- Carries water at 200 bar and 15 L/min from a tilting shaft to a nozzle.
- Datum: tilt axis, along the jet.
- Rear: M10 × 1 port, 9 mm deep, with its seat at 10.5 mm and a 1 mm copper ring between.
- Front: the nozzle's end face stops at 69 mm. Its bore is 12 mm for the first 5.5 mm, then M10 × 1 to a depth of 15 mm. An insert inside it begins at 83.3 mm and must not be touched. Crews change the nozzle by hand, without tools.
- It swings in a slot 20 mm wide, whose sides reach 56 mm from the axis; a spanner can't get in there.
- Recoil 50 N along the axis.
- Wet, with knocks from outside.
- Yearly need: 60.

Hand-changing the nozzle rules out a seal that must be tightened, so the front has a 12 mm spigot with an O-ring groove, followed by a short M10 × 1 thread. Pressure pushes the nozzle off with 20 × 113 = 2,260 N. Behind the thread the section is 8.5 mm outside and 4.5 inside, which gives 55 MPa in stainless 316.

The rear end is different: it stays in place, so its shoulder clamps the copper ring. Two flats, 12 mm across, run from 58 to 67 mm, just in front of the slot, where a spanner reaches them.

Between the ends the body is 14 mm across, stiff against knocks, and clears the slot by 3 mm a side. It is turned from bar and threaded at both ends. The bore is drilled from both ends, 5 mm at the rear and 4.5 at the front, so each drill goes only 40 mm deep.

The model, in CadQuery:

```python
"""Lance."""

import cadquery as cq

CORD_DEPTH = 1.2
CORD_WIDTH = 2.1
NOZZLE_THREAD = 15
HEAD_X = 56
TILT_FLAT = 10.5
PIPE_BORE = 5
LANCE_D, LANCE_START, LANCE_END, LANCE_THREAD = 14, TILT_FLAT + 1, 69, 10  # M10 x 1
LANCE_FLATS = (12, HEAD_X + 2, LANCE_END - 2)  # spanner flats in front of the slot: across, from, to
SPIGOT_D, SPIGOT_L, SPIGOT_RING, LANCE_TIP_BORE = 12, 5, 2.5, 4.5  # the nozzle seals on an O-ring, so it goes on and off by hand


def shaft(start, *steps, way=-1):
    """(diameter, z) along a turned face. A step is its diameter and where it ends, then the chamfers at its start and end."""
    points = []
    for d, end, first, last in ((*step, 0, 0)[:4] for step in steps):
        points += [(d + 2 * way * first, start), (d, start + first)] if first else [(d, start)]
        points += [(d, end - last), (d + 2 * way * last, end)] if last else [(d, end)]
        start = end
    return [p for p, before in zip(points, [None] + points) if p != before]


def bore(start, *steps):
    return shaft(start, *steps, way=1)


def ring_groove(d, middle, land_d):
    """Steps for an O-ring groove of diameter d, and the land before it."""
    return (land_d, middle - CORD_WIDTH / 2), (d, middle + CORD_WIDTH / 2)


def half_section(outside, inside):
    return cq.Workplane("XZ").polyline([(d / 2, z) for d, z in outside + inside[::-1]]).close()


LANCE_RELIEF = LANCE_END + SPIGOT_L + 1.8
LANCE_TIP = LANCE_END + NOZZLE_THREAD - 1
LANCE_OUT = shaft(LANCE_START - 8, (LANCE_THREAD, LANCE_START - 1.8, 0.7), (LANCE_THREAD - 1.5, LANCE_START), (LANCE_D, LANCE_END),
                  *ring_groove(SPIGOT_D - 2 * CORD_DEPTH, LANCE_END + SPIGOT_RING, SPIGOT_D - 0.05), (SPIGOT_D - 0.05, LANCE_END + SPIGOT_L, 0, 0.3),
                  (LANCE_THREAD - 1.5, LANCE_RELIEF), (LANCE_THREAD, LANCE_TIP, 0, 0.7))
LANCE_MIDDLE = (LANCE_START - 8 + LANCE_TIP) / 2
LANCE_IN = bore(LANCE_START - 8, (PIPE_BORE, LANCE_MIDDLE), (LANCE_TIP_BORE, LANCE_TIP))

across, start, end = LANCE_FLATS
flats = (
    cq.Workplane("XY", origin=(0, 0, start))
    .pushPoints([(side * (across + 2) / 2, 0) for side in (-1, 1)])
    .rect(2, LANCE_D)
    .extrude(end - start)
)
lance = half_section(LANCE_OUT, LANCE_IN).revolve(360, (0, 0), (0, 1)).cut(flats)

result = lance
```
